A freezer at -86 °C has two ports for probe leads through its back wall. This part closes a port's end while no lead is in it: one at the chamber end, one at the room end.

- Port: plastic sleeve, bore 28 mm, outside 32 mm, 190 mm long, both ends flush with the wall.
- It must seal against moist air at 32 °C outside and at -86 °C inside.
- Pushed in and pulled out by a gloved finger and thumb, without tools.
- Room in the chamber, from the port's axis: a shelf rail at 19 mm on one side and the side wall at 20 mm on the other. Shelves pass 13 mm in front of the back wall.
- Washed with water, wiped with 70% ethanol.
- Four per freezer, 6,000 a year.

Natural and nitrile rubber are glassy at -86 °C, so the plug is compression-moulded in silicone, which also stands water and ethanol. It must be a phenyl silicone, rated to -90 °C or below: ordinary grades crystallise and stiffen from about -50 °C.

Only one bead seals. It is 29 mm across in the 28 mm bore, a squeeze of 0.5 mm all round at room temperature. Cooled from 20 to -86 °C, the bead shrinks by about 0.4 mm on its radius and the polycarbonate sleeve by 0.1 mm, so about 0.2 mm is left at the chamber end. Above it the skirt is 27.6 mm and runs free, so the hand works against the bead alone. The plug is hollow from its inner end, which lets the bead give inward and keeps the skirt's wall close to the 2.5 mm of the flange. The tip tapers from 26 mm up to the bead over 5 mm, to find the bore.

A 36 mm flange covers the sleeve's end by 2 mm all round and stops the plug. It passes the shelf rail by 1 mm.

The pull tab is 14 mm wide and stands 12 mm off the wall, 1 mm short of the shelves. The mould parts under the flange, and the soft bead strips out. Grip in the cold is still to be tested.

The part in build123d (millimetres):

```python
"""Bung. A hollow plug with one sealing bead, for the 28 mm access port."""

from build123d import *

PORT_D = 28
BUNG_D, BUNG_LIP, BUNG_L = 36, 2.5, 16


def block(xs, ys, zs, mode=Mode.ADD):
    with Locations((sum(xs) / 2, sum(ys) / 2, sum(zs) / 2)):
        Box(*(abs(b - a) for a, b in (xs, ys, zs)), mode=mode)


def about(middle, size):
    return middle - size / 2, middle + size / 2


def turned(outline):
    with BuildPart() as piece:
        with BuildSketch(Plane.XZ):
            Polygon(*outline, align=None)
        revolve(axis=Axis.Z)
    return piece.part


r = PORT_D / 2
with BuildPart() as bung:
    add(turned([(0, BUNG_LIP), (0, 0), (r - 2.5, 0), (r - 2, -BUNG_L), (r - 1, -BUNG_L), (r + 0.5, 5 - BUNG_L), (r + 0.5, 9 - BUNG_L),
                (r - 0.2, 10 - BUNG_L), (r - 0.2, 0), (BUNG_D / 2, 0), (BUNG_D / 2 - 0.5, BUNG_LIP)]))
    block(about(0, 14), about(0, BUNG_LIP), (0, 12))  # pull tab
    fillet(bung.edges().filter_by(Axis.Y).group_by(Axis.Z)[-1], 4)

result = bung.part
```
